Operators see and touch this cover on a 630 A switchboard breaker. Datum: middle of the case's rear face; X right, Y up, Z forward.
- It rests on the inner cover's rim at Z 104.5, 183 x 213 mm, and is the second insulating layer before 415 V.
- At left and right, the steel lips of the breaker's side plates lie between that rim and this cover: Z 104.7 to 107.2, in to X ±87, and Y −104.3 to 104.3.
- The part round the handle passes a door opening of 150 x 110 mm, centred on X 22.5, Y 32.
- The handle, 25 mm wide, swings 25° each way about an axis at Y 32, Z 61. A curved shield, 34 mm wide and 53 mm in outer radius, slides behind its slot.
- The trip unit and its flap fill X −40.7 to 84.2, Y −101.7 to −61.3, flush at Z 110. The flap's finger tab, 14 mm wide at X 22.5, reaches up to Y −58.5. The flap's 2.4 mm hinge pins, at X 3 and 43, Y −99.1, Z 107.4, must be held in.
- Trip button at X 11.5, Y −25.5: tip 4.2 x 2.8 mm, collar stopping at Z 103.
- Screw heads, 2.9 mm high, stay below the face.
- A blank cover, 1.3 mm thick, lies flush at X −90.2 to −41.2, Y −107 to −85.8. Its hooks snap through a port of 33 x 10.5 mm, centred on X −65.5, Y −95.25, and catch behind its end at Z 102.
- 10,000 a year.

An insulating cover that people handle has to be tough and must not feed a fire, so I injection-mould it in flame-retardant polycarbonate with 2.5 mm walls.

The face lies at Z 110. Round the handle it rises by 6 mm as a hollow block of 136 x 95 mm, which leaves 7 mm at each side of the door opening and 7.5 mm above and below. The slot is 29 mm wide, about 2 mm more than the handle on each side. Behind it the cover is hollowed to a radius of 53.3 mm, so the shield slides with 0.3 mm of play and keeps the slot covered.

A window of 125.5 x 41 mm frames the trip unit. Two small lugs reach over the flap's hinge pins with 0.2 mm to spare, so the flap needs no separate retainer.

The button's hole is 4.8 x 3.4 mm and runs through a boss that ends at Z 103, where it stops the collar. The five screws seat 3.5 mm below the face, which sinks their heads.

The part in CadQuery (millimetres):

```python
"""Front cover."""

import cadquery as cq

DRAFT = 0.6
PITCH = 45
POLES = [PITCH * (i - 1.5) for i in range(4)]
MECH_X = POLES[2]
HALF_W = 92.5
COVER_H = 107
RIM = 104.5
FRONT = 110
RAISED = 116
WALL = 2.5
COVER_SCREWS = [(-70, 65.5), (0, 87), (45, 87), (-8.5, -37), (53.5, -37)]
COVER_SEAT = 106.5
WINDOW = (-41, 84.5, -102, -61)
BLANK, PORT, BLANK_Z, PORT_Z = (-90.5, -41, -COVER_H, -85.5), (-82, -49, -100.5, -90), 108.7, 102
SLOT_W, SLOT_H = 14.5, 38.5
BUTTON = (11.5, -25.5)
BUTTON_COLLAR = (101.5, 103)
HINGES = (3, 43)
HINGE_Y = -99.1
HINGE_Z = 107.4
PIVOT_Y = 32
PIVOT_Z = 61
SLIDE_R = (51.5, 53)


def drafted(profile, z0, z1, draft=DRAFT):
    """Extrudes a profile from z0 to z1, narrowing as it goes."""
    solid = profile.extrude(abs(z1 - z0), taper=draft)
    if z1 < z0:
        solid = solid.mirror("XY")
    return solid.translate((0, 0, z0))


def block(x0, x1, y0, y1, z0, z1, draft=DRAFT, radius=0):
    sketch = cq.Sketch().rect(abs(x1 - x0), abs(y1 - y0))
    if radius:
        sketch = sketch.vertices().fillet(radius).reset()
    profile = cq.Workplane("XY", origin=((x0 + x1) / 2, (y0 + y1) / 2, 0)).placeSketch(sketch)
    return drafted(profile, z0, z1, draft)


def rounds(points, d, z0, z1, draft=DRAFT):
    """Round bosses or holes, d across at z0."""
    return drafted(cq.Workplane("XY").pushPoints(points).circle(d / 2), z0, z1, draft)


inside = FRONT - WALL

collar = block(MECH_X - 17.8, MECH_X + 17.8, PIVOT_Y - 41, PIVOT_Y + 41, RAISED, RAISED + 6).intersect(
    cq.Workplane("YZ", origin=(MECH_X - 20, PIVOT_Y, RAISED + 4.5 - 220)).circle(220).extrude(40)
)

cover = block(-HALF_W, HALF_W, -COVER_H, COVER_H, inside, FRONT, radius=1)
for s in (-1, 1):
    cover = cover.union(block(-91.4, 91.4, s * (COVER_H - 0.3), s * (COVER_H - WALL), inside, RIM))
cover = cover.union(
    block(MECH_X - 68, MECH_X + 68, PIVOT_Y - 47.5, PIVOT_Y + 47.5, FRONT, RAISED, draft=6, radius=2)
)
cover = cover.faces(">Z").edges().fillet(0.8)
cover = (
    cover.cut(block(MECH_X - 65.3, MECH_X + 65.3, PIVOT_Y - 44.8, PIVOT_Y + 44.8, inside, RAISED - WALL, 6))
    .union(collar)
    .union(block(MECH_X - 17.4, MECH_X + 17.4, PIVOT_Y - 41, PIVOT_Y + 41, RAISED - WALL, 92))
)

# guide of the slot shield
cover = cover.cut(
    cq.Workplane("YZ", origin=(MECH_X - 18, PIVOT_Y, PIVOT_Z)).circle(SLIDE_R[1] + 0.3).extrude(36)
)
cover = cover.cut(
    block(MECH_X - SLOT_W, MECH_X + SLOT_W, PIVOT_Y - SLOT_H, PIVOT_Y + SLOT_H, RAISED + 6, 90)
)

cover = (
    cover.union(rounds(COVER_SCREWS, 11, inside, RIM))
    .cut(rounds(COVER_SCREWS, 7.4, FRONT, COVER_SEAT))
    .cut(rounds(COVER_SCREWS, 4, COVER_SEAT, RIM))
)

cover = cover.cut(block(*WINDOW, FRONT, inside))
# finger notch of the flap
cover = cover.cut(block(MECH_X - 7.5, MECH_X + 7.5, WINDOW[3] - 1, WINDOW[3] + 5.5, FRONT, inside))
for x in HINGES:
    cover = cover.union(block(x - 2.5, x + 2.5, WINDOW[2] - 1, HINGE_Y + 1.3, HINGE_Z + 1.4, FRONT))

cover = cover.cut(block(BLANK[0], BLANK[1] + 1, BLANK[2] - 1, BLANK[3], FRONT, BLANK_Z))
# port under the blank cover
cover = cover.union(
    block(PORT[0] - 1.8, PORT[1] + 1.8, PORT[2] - 1.8, PORT[3] + 1.8, inside, PORT_Z)
).cut(block(*PORT, BLANK_Z, PORT_Z))

# guide of the button, with a funnel
x, y = BUTTON
cover = (
    cover.union(block(x - 4.8, x + 4.8, y - 4.1, y + 4.1, inside, BUTTON_COLLAR[1]))
    .cut(block(x - 3.3, x + 3.3, y - 2.6, y + 2.6, BUTTON_COLLAR[1], BUTTON_COLLAR[1] + 1, 45))
    .cut(block(x - 2.4, x + 2.4, y - 1.7, y + 1.7, FRONT, BUTTON_COLLAR[1]))
)

# seam beside the window
x, y = -BLANK[0], BLANK[3]
seam = (
    cq.Workplane("XY")
    .polyline(
        [
            (WINDOW[1] - 1, y - 1),
            (x - 1, y - 1),
            (x - 1, -108),
            (x, -108),
            (x, y),
            (WINDOW[1] - 1, y),
        ]
    )
    .close()
)
cover = cover.cut(drafted(seam, FRONT, FRONT - 0.5))

result = cover
```
